One hand turns a juicer's auger through this part, which is taken off by hand for washing.

Datum: auger axis, z = 0 at the hub's face toward the juicer, +z away from it.
- Auger journal: 15.94 mm, reaching z = 14. Its notched end takes a 5 x 24 mm cross pin (ISO 2338) at z = 7.
- Bearing's end at z = -0.8; the crank may float forward by that much.
- Cover screws reach z = -8.3 out to radius 44.
- The clamp frame's outer face is at z = -19 and lies in the path of the crank's outer end.
- Grip pin parallel to the axis: 6.5 mm tail with a 90° cone up to its 8 mm shank. The tail's formed head stands 1.5 mm out on the juicer's side. The grip is 82 mm long.
- Working torque 7 N·m, with no more than 50 N at the hand.
- Wet use, rinsed daily.
- 20,000 a year.

7 N·m at 50 N needs at least 140 mm of radius. I take 155 mm, which gives 45 N.

The arm passes the cover screws first and then bends toward the juicer, so its eye sits 15.5 mm nearer than the arm's root. This shortens the hand's overhang from the bearing. The eye ends at z = -14, and the pin's formed head still clears the clamp frame by 3.5 mm, or 2.7 mm with the float taken up.

It is investment cast in 304 and polished. The rounded arm is 7 mm thick and tapers from about 18 to 13 mm wide. At the hub, 50 N x 142 mm bends it to some 20 MPa.

The hub is 25 mm across. Its socket is bored to 16 mm and 14.5 mm deep, so it bears on the journal and not on the pin alone. The pin's hole is blind, 0.02 mm tight, and open on one side only. The 12 mm thick eye is drilled 6.5 mm and countersunk for the grip pin.

The model, in CadQuery:

```python
"""Crank."""

import cadquery as cq

BUSH_BORE = 16
HUB_D, HUB_L, HUB_STEP_D, HUB_STEP_L, HUB_BOSS = 25, 17.5, 21, 2, (9, 0.6)
SOCKET_D, SOCKET_L = BUSH_BORE, 14.5
CRANK_PIN, CRANK_PIN_Z, CRANK_PIN_TIGHT = (5, 24), 7, 0.02  # ISO 2338 5 x 24, pressed across the socket
CRANK_PIN_HOLE_L, CRANK_PIN_TURN = 24.2, -25  # its hole is blind, and opens on the hub's far side
CRANK_PIN_PLACE = cq.Location((0, 0, 0), (0, 0, 1), CRANK_PIN_TURN) * cq.Location(
    (-HUB_D / 2, 0, CRANK_PIN_Z), (0, 1, 0), 90
)
CRANK_R, EYE_D, EYE_Z, ARM_T, ARM_BLEND = 155, 16, (-14, -2), 7, 1
ARM = [(7, 7.5), (40, 5.5), (75, 0.5), (110, -5), (135, -7.5), (CRANK_R, -8)]  # radius, z
ARM_W = (18, 13)  # at the hub and at the eye
PIN_D = 8
PIN_TAIL = 6.5


def drilled(d, depth):
    """The room that a drill with a point of 118 degrees leaves."""
    return (
        cq.Workplane("XZ")
        .polyline([(0, 0), (d / 2, 0), (d / 2, depth - 0.3 * d), (0, depth)])
        .close()
        .revolve(360, (0, 0, 0), (0, 1, 0))
    )


def crank_outside():
    profile = (
        cq.Sketch()
        .polygon([
            (0, 0), (HUB_STEP_D / 2, 0), (HUB_STEP_D / 2, HUB_STEP_L), (HUB_D / 2, HUB_STEP_L), (HUB_D / 2, HUB_L),
            (HUB_BOSS[0] / 2, HUB_L), (HUB_BOSS[0] / 2 - HUB_BOSS[1], HUB_L + HUB_BOSS[1]), (0, HUB_L + HUB_BOSS[1]),
            (0, 0),
        ])
        .vertices(">X")
        .fillet(1)
    )
    hub = cq.Workplane("XZ").placeSketch(profile).revolve(360, (0, 0, 0), (0, 1, 0))
    eye = (
        cq.Workplane("XY", origin=(CRANK_R, 0, EYE_Z[0]))
        .circle(EYE_D / 2)
        .extrude(EYE_Z[1] - EYE_Z[0])
        .edges("%CIRCLE")
        .fillet(1)
    )
    sections = []
    for r, z in ARM:
        width = ARM_W[0] + (ARM_W[1] - ARM_W[0]) * r / CRANK_R
        section = cq.Workplane("YZ", origin=(r, 0, z)).rect(width, ARM_T).val()
        sections.append(section.fillet2D(3, section.Vertices()))
    arm = cq.Workplane(obj=cq.Solid.makeLoft(sections))

    # the arm's outlines on the hub and on the eye
    at_hub = cq.selectors.BoxSelector(
        (ARM[0][0], -HUB_D / 2, 3.2), (HUB_D / 2 + 0.5, HUB_D / 2, 12), boundingbox=True
    )
    at_eye = cq.selectors.BoxSelector(
        (CRANK_R - EYE_D / 2 - 0.5, -EYE_D / 2, EYE_Z[0]), (CRANK_R, EYE_D / 2, EYE_Z[1]), boundingbox=True
    )
    return hub.union(eye).union(arm).edges(at_hub + at_eye).fillet(ARM_BLEND)


socket = cq.Workplane("XY").circle(SOCKET_D / 2).extrude(SOCKET_L)
pin_hole = drilled(CRANK_PIN[0] - CRANK_PIN_TIGHT, CRANK_PIN_HOLE_L + 0.3 * CRANK_PIN[0])
crank = crank_outside().cut(socket).cut(cq.Workplane(obj=pin_hole.val().moved(CRANK_PIN_PLACE)))

result = (
    cq.Workplane("XY", origin=(CRANK_R, 0, EYE_Z[1]))
    .add(crank)
    .pushPoints([(0, 0)])
    .cskHole(PIN_TAIL, PIN_D, 90)
)
```
